- Connects a ball nut to the slide that it drives, in the XY stage of a wafer prober.
- Datum: the screw's axis is x, with 0 at the middle of the nut's body; z is up.
- Ball nut: body 36 mm across, from x −20 to 20. Its flange bears at x 20 and has four holes for M5 at y ±20.4, z ±11.8.
- Slide: flat underside at z 34, with four holes for M8 at x ±12, y ±31, screwed from above.
- At one end of travel a 38 mm rubber stop ring round the screw meets the nut's body at x −20. Nothing may shorten that travel.
- Thrust along x, both ways: 715 N continuous, 2.1 kN peak. The drive should be stiff.
- Room: y ±46, and down to z −30, since the bed below lies at z −32.
- 40 a year.

The thrust acts 34 mm below the slide, so the bracket is pushed and tipped at once. At peak that is 2.1 kN × 34 mm = 71 N m. The M8 rows are 24 mm apart, so two screws share 71 / 0.024 = 3.0 kN, or 1.5 kN each, which is little for M8.

It is one milled block of C45, 40 × 80 × 58 mm. Steel is three times as stiff as aluminium in the same room, and it suits the M5 threads, which have only 3 mm of wall towards the bore.

- The block is 40 mm long, exactly as long as the nut's body, so the stop ring meets the nut at full travel.
- The 36.05 mm bore centres the nut; a chamfer at the flange side leads it in.
- Under the bore 6 mm of metal remains, which keeps the underside 8 mm above the bed.

The block is blackened against rust, which adds no thickness that would matter in the bore.

CAD program (CadQuery, mm):

```python
"""Nut bracket."""

import math
import cadquery as cq

PITCH = {2.5: 0.45, 3: 0.5, 4: 0.7, 5: 0.8, 6: 1, 8: 1.25, 10: 1.5, 12: 1.75, 16: 2, 30: 3.5}
LEAD_IN = 0.8


def polar(radius, angle):
    return radius * math.cos(math.radians(angle)), radius * math.sin(math.radians(angle))


def tap(body, face, spacing, m, length, grip):
    """Threads that go two pitches past each screw, and the core drill three more."""
    pitch = PITCH[m]
    return (
        body.faces(face).workplane(origin=(0, 0, 0))
        .rarray(*spacing, 2, 2).hole(m, length + 2 * pitch - grip)
        .rarray(*spacing, 2, 2).hole(round(m - pitch, 1), length + 5 * pitch - grip)
    )


def make_nut_bracket():
    body = (
        cq.Workplane("XY")
        .box(40, 80, 58)
        .translate((0, 0, 5))
        .faces(">X").workplane(origin=(0, 0, 0))
        .hole(36.05)
        .faces(">X").edges("%CIRCLE").chamfer(LEAD_IN)
    )
    y, z = polar(23.5, 30)
    body = tap(body, ">X", (2 * y, 2 * z), m=5, length=20, grip=10)
    return tap(body, ">Z", (24, 62), m=8, length=40, grip=28)


result = make_nut_bracket()
```
